Each suspension arm of a small robot swings about 10 degrees either way on two plastic bushes with a 12 mm bore, centred about 45 mm to each side of the arm's middle. The bushes need a hard, smooth journal between two steel plates whose facing sides are 108 mm apart before about 0.07 mm of paint on each. An M8 bolt passes through 8.4 mm holes in the plates and pulls them together with up to 17 kN; the journal must take that clamping so that the arm stays free. A 3 g bump puts about 860 N across the pair of bushes. Grit and water get in. With eight per robot, 2,400 are needed a year.

Clamping governs here, not the arm's load. The journal is a tube of 11.94 mm outside and 8.4 mm bore, with 0.5 mm chamfers. Its end ring has only 39 mm², so 17 kN presses on it with about 440 MPa. That calls for heat-treated 42CrMo4 rather than mild steel. Bending from the bushes, 430 N each close to the plates, is only about 30 MPa.

At 107.5 mm long it slips between the painted plates with about 0.35 mm to spare, and the bolt draws that shut. The 0.06 mm taken off the diameter lets the bushes turn.

The tube is faced and drilled from both ends, then centreless ground, which is quick at 2,400 a year and gives the bushes a smooth track. Nickel plating keeps rust from roughening it.

The part in CadQuery (millimetres):

```python
"""Pivot sleeve. The bolt clamps it between the bulkheads, and the wishbone's bushes turn on it."""

import cadquery as cq

BULKHEAD_GAP = 108
PIVOT_HOLE = 8.4
BUSH = (12, 14, 15, 20, 1)  # bore, outside, length, flange, flange's thickness
PIVOT_SLEEVE_D = BUSH[0] - 0.06
PIVOT_SLEEVE_L = BULKHEAD_GAP - 0.5

sleeve = (
    cq.Workplane("XY")
    .cylinder(PIVOT_SLEEVE_L, PIVOT_SLEEVE_D / 2)
    .edges("%CIRCLE")
    .chamfer(0.5)
    .faces(">Z")
    .workplane()
    .hole(PIVOT_HOLE)
)

result = sleeve
```
